- Carries two batteries, 20.4 kg together, in the nose of a small wheeled robot that bumps over kerbs; allow 3 g.
- Datum: inner face of the nose wall, the hull's middle, the floor's upper face.
- Battery pack: 195 wide, 260 long, 165 high; its front face is 5.5 mm behind the nose wall.
- Nose: a 45 degree bevel cuts the corner between floor and wall, from 33.5 mm behind the wall to 33.5 mm up it.
- Two side rails stand on the part, their outer faces 103 mm from the middle.
- A sliding stop pushes the pack forward. Its two M6 screws sit 111 mm each side of the middle, 240 mm behind the pack's front; its feet reach 120 mm from the middle.
- A strap 38 mm wide runs lengthwise round pack and part, on the middle line.
- Damp; 20 needed a year.

Flat on the floor, the front battery would hit the bevel. I raise the pack 31 mm on two legs, folded down from the same sheet, which just lets the front edge pass over the slope. The legs end 42 mm behind the nose wall, before the bevel begins; ahead of them the sheet runs on as a tongue 184 mm wide.

Mild steel of 2 mm is enough. The batteries' 200 N lie on the middle 195 mm of a span of 246 mm and give 200 x (246/4 - 195/8) = 7,425 N mm on a section of 154 mm³ between the legs, so 48 MPa, and 145 at 3 g.

The top is 250 mm wide, to hold the stop's feet beside the pack, with two holes for press-in M6 nuts. At the front two lips, 15 mm high, take the push of the stop. They leave 48 mm between them for the strap. Laser cutting and four simple folds make it all, and it is welded into the hull.

The part in build123d (millimetres):

```python
"""Battery tray. x = 0 is the hull's middle and z = 0 the floor's upper face; y runs forward, and the nose wall's inner face is at y = 397.5."""

import math
from build123d import *

CLINCH = {5: (6.4, 8.7, 2), 6: (8.7, 11, 4)}  # shank, body, height
NOSE_Y, NOSE_BEVEL = 400, 35  # the bevel keeps the nose 12 inside the tyres' circle, clear of a kerb
WALL = 2.5
SLOPE_Y = NOSE_Y - NOSE_BEVEL - WALL * math.sqrt(2)  # where the bevel's inner face meets the floor's underside
SOLE_END = SLOPE_Y + WALL / math.sqrt(2)
BATTERY = (195, 130, 165)
BATTERY_YS = (197, 327)
PACK_Y0, PACK_Y1 = BATTERY_YS[0] - BATTERY[1] / 2, BATTERY_YS[1] + BATTERY[1] / 2
TRAY_T, TRAY_W, TRAY_LIP, TRAY_H, TRAY_X = 2, 184, 15, 31, 125  # it stands on two legs, above the nose's bevel
TRAY_Y0, TRAY_Y1 = PACK_Y0 - 8, PACK_Y1 - 2 * TRAY_T
BACKSTOP_SCREWS = [(sx * 111, PACK_Y0 + 20) for sx in (-1, 1)]
STRAP_W = 38


def outline(points, plane=Plane.XY):
    """A closed sketch through points (x, y), or (x, y, corner radius)."""
    with BuildSketch() as sketch:
        Polygon(*[p[:2] for p in points], align=None)
        for x, y, *radius in points:
            if radius:
                fillet(sketch.vertices().sort_by_distance((x, y, 0))[0], radius[0])
    return plane * sketch.sketch


def bent(points, t, r, plane=Plane.XY):
    """The section of a sheet of thickness t along a middle line, with the inside radius r at each bend."""
    middle, sides = [Vector(*p) for p in points], {1: [], -1: []}
    for k, here in enumerate(middle):
        ways = [(b - a).normalized() for a, b in zip(middle, middle[1:])][max(k - 1, 0):k + 1]
        turn = ways[0].cross(ways[-1]).Z
        across = Vector(0, 0, 1).cross(ways[0] + ways[-1]) / (1 + ways[0].dot(ways[-1]))
        for side, found in sides.items():
            p = here + across * (side * t / 2)
            found.append((p.X, p.Y, r if turn * side > 0 else r + t) if len(ways) > 1 else (p.X, p.Y))
    return outline(sides[1] + sides[-1][::-1], plane)


def face_at(origin, out):
    """A plane on a face whose outward normal is out."""
    return Plane(origin, z_dir=out)


def holes(d, places, way, depth):
    add([Solid.make_cylinder(d / 2, depth, face_at(p, way)) for p in places], mode=Mode.SUBTRACT)


def on_z(spots, z):
    return [(x, y, z) for x, y in spots]


def block(x, y, z, mode=Mode.ADD):
    """A box between the pairs of coordinates x, y and z."""
    add(Solid.make_box(*(abs(b - a) for a, b in (x, y, z)), Plane((min(x), min(y), min(z)))), mode=mode)


Y = (0, 1, 0)
DOWN = (0, 0, -1)

x, y, z, front = TRAY_X - TRAY_T / 2, PACK_Y1 + TRAY_T / 2, TRAY_H - TRAY_T / 2, SOLE_END - 8
with BuildPart() as tray:
    extrude(bent([(-x, 0), (-x, z), (x, z), (x, 0)], TRAY_T, TRAY_T, Plane.XZ.offset(-TRAY_Y0)), front - TRAY_Y0, dir=Y)
    block((-TRAY_W / 2, TRAY_W / 2), (front, TRAY_Y1), (TRAY_H - TRAY_T, TRAY_H))
    for s in (-1, 1):
        lip = bent([(TRAY_Y1, z), (y, z), (y, TRAY_H + TRAY_LIP)], TRAY_T, TRAY_T, Plane.YZ.offset(s * TRAY_W / 2))
        extrude(lip, (TRAY_W - STRAP_W) / 2 - 5, dir=(-s, 0, 0))
    holes(CLINCH[6][0], on_z(BACKSTOP_SCREWS, TRAY_H), DOWN, TRAY_T)

result = tray.part
```
